The hanger of a van's exhaust filter has two legs that lean apart under load. This part ties them and carries a small bracket for a heat-shield clip.

Datum: the pipe's axis for heights, the legs' rear faces for lengths.

- 38.5 mm below the axis, each leg's rear face spans 50 to 68 mm from the centre; 78.5 mm below, it spans 63 to 89 mm.
- The pipe reaches 30 mm below the axis.
- The clip bracket is a channel, open upward, with a flat 34 mm wide inside. The flat lies 90.9 mm below the axis and needs support from above for at least 20 mm ahead of the datum. The channel's sides rise to 78.9 mm below and run on past the datum.
- Loads: 220 N pulling the legs apart, and 200 N down on the clip bracket, 53 mm ahead.
- Road salt; 3,000 a year.

Tying the legs takes little steel; the clip bracket decides the thickness. I use 4 mm S235, laser-cut, with one bend. Bare, it would rust in road salt, so it is painted together with the hanger, after welding, with heat-resistant paint: an ordinary one would burn off this close to the exhaust pipe.

The plate is 40 mm high and lies flat against the legs' rear faces, its top edge 8.5 mm below the pipe. Its ends slope with the legs and stop 9 mm inside their outer faces, so there is a land for the weld. The 220 N pull is trivial for 160 mm² of steel.

From the lower edge a 34 mm wide tab drops and bends forward, reaching 26 mm ahead, and fits the channel's flat. The bend has an inside radius of 4 mm and starts about 4 mm below the plate's edge, so the edge beside it isn't dragged along. The clip's 200 N, 55 mm from the plate's middle, bends the tab to 200 x 55 / 91 = 121 MPa, about half of yield.

The plate's lower edge stays 0.4 mm above the channel's sides, close enough to weld.

The part in FreeCAD (millimetres):

```python
"""Cross plate. The front face is at y = 0; the tab is bent forward."""

from math import cos, radians, sin, tan
import FreeCAD as App
import Part
from FreeCAD import Vector

SLIP = 0.4                                      # play across the fits that are pushed together and welded
LEG_ANGLE = 28
CROWN_R = 40
CROWN_TOP = 44
PLATE_T, PLATE_TOP, PLATE_H = 4, 38.5, 40
PLATE_INSET = 9                                 # land for the welds on the legs' rear flanges
TAB_W, TAB_L = 34, 26
TONGUE_T = 2
TONGUE_H = 14
TAB_DROP = PLATE_H + SLIP + TONGUE_H - TONGUE_T


def leg_x(inset, drop):
    """Half the width, at this drop, between lines that run so far inside the legs' outer faces."""
    return (CROWN_R - inset) / cos(radians(LEG_ANGLE)) + (drop + CROWN_TOP - CROWN_R) * tan(radians(LEG_ANGLE))


def plate_outline():
    """The cross plate's corners, from the middle of its top edge; its ends follow the legs."""
    top, bottom = (leg_x(PLATE_INSET, PLATE_TOP + drop) for drop in (0, PLATE_H))
    return [(-bottom, -PLATE_H), (bottom, -PLATE_H), (top, 0), (-top, 0)]


corners = [Vector(x, 0, z) for x, z in plate_outline()]
plate = Part.Face(Part.makePolygon(corners + corners[:1])).extrude(Vector(0, PLATE_T, 0))

inner_r = PLATE_T
outer_r = inner_r + PLATE_T


def tab_point(y, z):
    """A point of the tab's profile, on its left side."""
    return Vector(-TAB_W / 2, y, z)


def bend(r):
    """The quarter circle of this radius about the bend's axis, from the plate to the tab."""
    y, z = -inner_r, outer_r - TAB_DROP
    middle = tab_point(y + r * cos(radians(45)), z - r * sin(radians(45)))
    return Part.Arc(tab_point(y + r, z), middle, tab_point(y, z - r)).toShape()


tab_profile = Part.Wire([
    Part.makeLine(tab_point(0, -PLATE_H), tab_point(0, outer_r - TAB_DROP)),
    bend(inner_r),
    Part.makeLine(tab_point(-inner_r, PLATE_T - TAB_DROP), tab_point(-TAB_L, PLATE_T - TAB_DROP)),
    Part.makeLine(tab_point(-TAB_L, PLATE_T - TAB_DROP), tab_point(-TAB_L, -TAB_DROP)),
    Part.makeLine(tab_point(-TAB_L, -TAB_DROP), tab_point(-inner_r, -TAB_DROP)),
    bend(outer_r),
    Part.makeLine(tab_point(PLATE_T, outer_r - TAB_DROP), tab_point(PLATE_T, -PLATE_H)),
    Part.makeLine(tab_point(PLATE_T, -PLATE_H), tab_point(0, -PLATE_H)),
])
tab = Part.Face(tab_profile).extrude(Vector(TAB_W, 0, 0))

result = plate.fuse(tab).removeSplitter()
Part.show(result)
```
